Wheel centre for a light robot car, under a hollow rubber tyre. The datum is the tyre's middle plane, with distances inboard.

The tyre's beads are 46.4 mm across when free and 2.2 mm wide, with their outer faces 20.8 mm apart. Beyond them the tyre leaves room for a rim up to 51.3 mm across.

The plastic drive shaft is 5.4 mm across with flats 3.7 apart, and runs from 14.0 to its end at 5.7. It is straight for 2.9 mm, then narrows by 0.1. The wheel must push on and pull off by hand and stay on in use. The gearbox has a boss round the shaft up to 14.2, a second boss up to 12.8 that lies 9 to 14 mm from the axis, and bolt heads up to 12.9 that reach 25.3 mm from it.

The load is 29 N upward at the tyre, with 0.14 N·m of torque. Indoor use. 20,000 a year.

The tyre stays on by its own tension. I make the seat 47.4 mm across, which stretches the beads by 2%, between flanges 1.8 mm high. That bed is an undercut, so the ABS mould needs two slides.

The rim is 51 mm across and 24 wide; its inner edge, at 12.0, clears the bolt heads by 0.9 mm. The hub runs on to 13.7, 0.5 mm short of the gearbox boss, and takes 8 mm of shaft.

The socket is 0.06 mm tight over the flats and 0.08 loose on the round. The flats carry the torque and the grip, and the hub can spring as the wheel goes on. A core from the socket's floor thins the hub.

Five spokes about 2.5 mm thick join hub and barrel. Each has a 1.25 mm rib behind it against the side load, with a round pad for the ejector.

The part in CadQuery (millimetres):

```python
"""Rim. The outer face lies at z = 0, the hub points to -z."""

from math import cos, pi, radians, sin, tan
import cadquery as cq

TRACK = 126
RIM_R, RIM_W, FLANGE_T = 25.5, 24, 1.6
SEAT_R, WELL_R = 23.7, 22.6
LIP_R, BARREL_R, LEDGE_R, LEDGE_DEPTH = 23.7, 22, 20.7, 8
SPOKES, SPOKE_TIP_W, SPOKE_TAPER, GUSSET_R, SPOKE_T, SPOKE_FALL, SPOKE_EDGE = 5, 5.4, 5.5, 5.2, 2.4, 1.8, 0.6
RECESS_R, RECESS_DEPTH, CAP_R = 9, 3.6, 4.8
STUDS, STUD_RING, STUD_D = 4, 6.5, 1.7
RIB_T, RIB_DEPTHS = 1.25, (11.5, 8.5, 15)  # at the hub, behind the recess and at the barrel
EJECTOR_RING, EJECTOR_D, EJECTOR_DEPTH = 17.5, 2.3, 13.2  # a round pad on each rib
BOSS_D, SOCKET_DEPTH = 8.6, 8
SOCKET_GRIP, SOCKET_SLIP, SOCKET_CORNER = 0.06, 0.08, 0.7
BOX_HALF = 9.3
DRAFT = 1
SHAFT_D = 5.4
SHAFT_FLATS = 3.7
SHAFT_HALF = 18.5
JOURNAL_HALF = 10.2
SEAT_LAND = 2.9
FINE_DRAFT = 0.55
BLOCK_T = 5
BLOCK_Y = 27
BOX_Y = BLOCK_Y + BLOCK_T / 2 + BOX_HALF


def polar(r, angle):
    return r * cos(angle), r * sin(angle)


def outline(*corners):
    """A closed outline through corners (u, v) or (u, v, radius)."""
    points = [c[:2] for c in corners]
    sketch = cq.Sketch().polygon([*points, points[0]])
    for c in corners:
        if len(c) == 3:
            corner = cq.selectors.NearestToPointSelector((c[0], c[1], 0))
            sketch = sketch.vertices(corner).fillet(c[2]).reset()
    return sketch


def turned(*corners):
    """The outline through corners (r, z), revolved about the wheel axis."""
    return cq.Workplane("XZ").placeSketch(outline(*corners)).revolve(360, (0, 0, 0), (0, 1, 0))


def cone(d, z0, z1, at=(0, 0), draft=DRAFT):
    """A boss or core pin, d across at z0, that narrows toward z1."""
    height = abs(z1 - z0)
    return cq.Solid.makeCone(d / 2, d / 2 - height * tan(radians(draft)), height,
                             cq.Vector(*at, z0), cq.Vector(0, 0, 1 if z1 > z0 else -1))


def seat_taper(along):
    """By how much the wheel seat has narrowed so far along from its root: a straight land, then draft."""
    return 2 * max(along - SEAT_LAND, 0) * tan(radians(FINE_DRAFT))


def spoke_outline(z):
    """The five spokes at height z, drafted toward the outer face; the first points to +y."""
    grow, slope, between = -z * tan(radians(1.5 * DRAFT)), tan(radians(SPOKE_TAPER)), pi / SPOKES
    half = SPOKE_TIP_W / 2 - (SEAT_R - BARREL_R) * slope + grow
    crotch = (half + SEAT_R * slope) / (sin(between) + slope * cos(between))
    corners = []
    for k in range(SPOKES):
        a = pi / 2 + 2 * between * k
        corners += [(SEAT_R * cos(a) + s * half * sin(a), SEAT_R * sin(a) - s * half * cos(a)) for s in (1, -1)]
        corners.append((*polar(crotch, a + between), GUSSET_R - grow))
    return outline(*corners).moved(cq.Location((0, 0, z)))


def spoke_star():
    return cq.Workplane("XY").placeSketch(*[spoke_outline(z) for z in (0.5, -RIM_W - 4)]).loft(ruled=True)


def wheel_socket(mouth):
    """The room for the TT shaft, from its mouth upward."""
    root = SHAFT_HALF - SOCKET_DEPTH - JOURNAL_HALF
    sections = []
    for depth in (0, SEAT_LAND - root, SOCKET_DEPTH):
        less = seat_taper(root + depth)
        section = (
            cq.Sketch()
            .rect(SHAFT_D + SOCKET_SLIP - less, SHAFT_FLATS - SOCKET_GRIP - less)
            .vertices()
            .fillet(SOCKET_CORNER)
            .reset()
        )
        sections.append(section.moved(cq.Location((0, 0, mouth + depth))))
    return cq.Workplane("XY").placeSketch(*sections).loft(ruled=True)


boss_end = BOX_Y + SHAFT_HALF - SOCKET_DEPTH - (TRACK + RIM_W) / 2
floor, inner = -RECESS_DEPTH, -RIM_W
at_hub, at_recess, at_barrel = RIB_DEPTHS

spider = turned((0, 0), (RECESS_R - 0.5, 0), (RIM_R, -SPOKE_FALL - 0.5), (RIM_R, boss_end - 1), (0, boss_end - 1))
spider = spider.intersect(spoke_star())
spider = spider.faces("%CONE").faces(">Z").edges().filter(lambda e: e.Center().z < -0.1).fillet(SPOKE_EDGE)
spider = spider.intersect(
    turned((0, -0.5), (CAP_R - 0.1, -0.5, 0.5), (CAP_R + 0.1, floor), (RECESS_R - 1.1, floor), (RECESS_R - 0.1, -0.4), (RECESS_R + 0.8, 0.3),
           (BARREL_R - 3.5, 0.3), (BARREL_R - 0.4, -SPOKE_FALL - 0.3), (BARREL_R + 0.3, -SPOKE_FALL - 2), (BARREL_R + 0.3, -LEDGE_DEPTH - 1),
           (LEDGE_R - 0.1, -LEDGE_DEPTH - 1), (LEDGE_R - 0.3, -SPOKE_FALL - SPOKE_T), (RECESS_R + 1.4, -0.3 - SPOKE_T),
           (RECESS_R, floor - 1.8), (BOSS_D / 2 + 0.3, floor - 1.8), (BOSS_D / 2 - 0.1, boss_end), (0, boss_end))
)

rib_side = outline((3.5, floor - 1), (RECESS_R + 0.2, floor - 1), (RECESS_R + 1, -2.5), (BARREL_R + 0.4, -SPOKE_FALL - SPOKE_T + 0.3),
                   (BARREL_R + 0.4, -at_barrel), (RECESS_R + 1, -at_recess, 4), (3.5, -at_hub))
rib = (
    cq.Workplane("XY", origin=(0, 0, -SPOKE_FALL - 0.6))
    .rect(RIB_T, 2 * SEAT_R)
    .extrude(-at_barrel, taper=0.6)
    .intersect(cq.Workplane("YZ").placeSketch(rib_side).extrude(RIB_T, both=True))
    .union(cone(EJECTOR_D, -SPOKE_FALL - 1, -EJECTOR_DEPTH, (0, EJECTOR_RING), 0.6))
)

stud = cq.Workplane(
    obj=cq.Solid.makeCone(STUD_D / 2 + 0.1, STUD_D / 2, 1.5, cq.Vector(STUD_RING, 0, floor - 0.1))
).union(cq.Workplane("XY", origin=(STUD_RING, 0, floor + 1.2)).sphere(STUD_D / 2 - 0.05))

rim = turned((RIM_R, -FLANGE_T + 0.1), (RIM_R - 0.05, 0, 0.7), (LIP_R, 0), (LIP_R - 0.2, -0.5), (BARREL_R, -1.3, 0.8),
             (LEDGE_R + 0.7, -LEDGE_DEPTH + 0.4), (LEDGE_R, -LEDGE_DEPTH), (LEDGE_R + 0.05, -LEDGE_DEPTH - 1.2), (BARREL_R - 0.1, -13),
             (BARREL_R + 0.4, inner, 1), (RIM_R - 0.05, inner, 0.7), (RIM_R, inner + FLANGE_T - 0.1), (SEAT_R, inner + FLANGE_T),
             (SEAT_R, -13.5), (WELL_R, -9), (WELL_R + 0.4, -5.5), (SEAT_R, -4.5), (SEAT_R, -FLANGE_T))
rim = rim.union(spider)
for k in range(SPOKES):
    rim = rim.union(rib.rotate((0, 0, 0), (0, 0, 1), 360 / SPOKES * k))
for k in range(STUDS):
    rim = rim.union(stud.rotate((0, 0, 0), (0, 0, 1), 360 / STUDS * k))

# Socket for the TT shaft, with a lead-in, and the core that thins the hub
rim = rim.cut(wheel_socket(boss_end))
socket_mouth = rim.faces("<Z").val().innerWires()[0]
rim = rim.newObject(socket_mouth.Edges()).chamfer(0.4)
rim = rim.cut(cone(SHAFT_FLATS - 0.5, boss_end + SOCKET_DEPTH, -2.5, draft=0.7))

result = rim
```
